Six stops end the closing stroke of a stamping tool, 24 a year, when flat blocks under its upper half land on them 145 mm above the lower shoe; the six must agree in height within 0.02 mm. If the press is set too low they share its full 2,500 kN, or 417 kN each. Each stands over an M16 thread, 36 mm deep, in the shoe's top face, which is flat for only 37 mm around the tightest of these threads, and for storage a loose cap with a spigot of 25.5 mm diameter, 15 mm long, is set into the middle of its top.

A stop must be stiff and exactly as high as the other five. I turn a round block from C45, 70 mm in diameter, which nearly fills the 37 mm of flat shoe around the tightest thread. The six are ground to 145 mm as one set, then blackened.

The top face is the weakest place, as the counterbore and the edge chamfer reduce it to 3,100 mm². At 417 kN that gives 134 MPa, well below the yield of C45, so it needs no hardening.

One counterbore, 26 mm wide and 35 mm deep, serves two purposes. The 16 mm screw head lies at the bottom, out of reach of the blow. The 19 mm above it takes the cap's 15 mm spigot with 4 mm to spare. Under the head 110 mm of block remains, so an M16 x 140 screw reaches 30 mm into the shoe.

CAD program (FreeCAD, mm):

```python
"""Stop block."""

import FreeCAD as App
import Part
from FreeCAD import Vector

STOP_D = 70
STOP_H = 145
STOP_CBORE = 35

# M16 screw
clear = 17.5
cbore = 26

d = STOP_D
height = STOP_H
sunk = STOP_CBORE

piece = Part.makeCylinder(d / 2, height)
piece = piece.makeChamfer(1, [e for e in piece.Edges if isinstance(e.Curve, Part.Circle)])

hole = Part.makeCylinder(clear / 2, height + 2, Vector(0, 0, -1))
counterbore = Part.makeCylinder(cbore / 2, sunk + 1, Vector(0, 0, height - sunk))
piece = piece.cut(hole).cut(counterbore)

result = piece
Part.show(result)
```
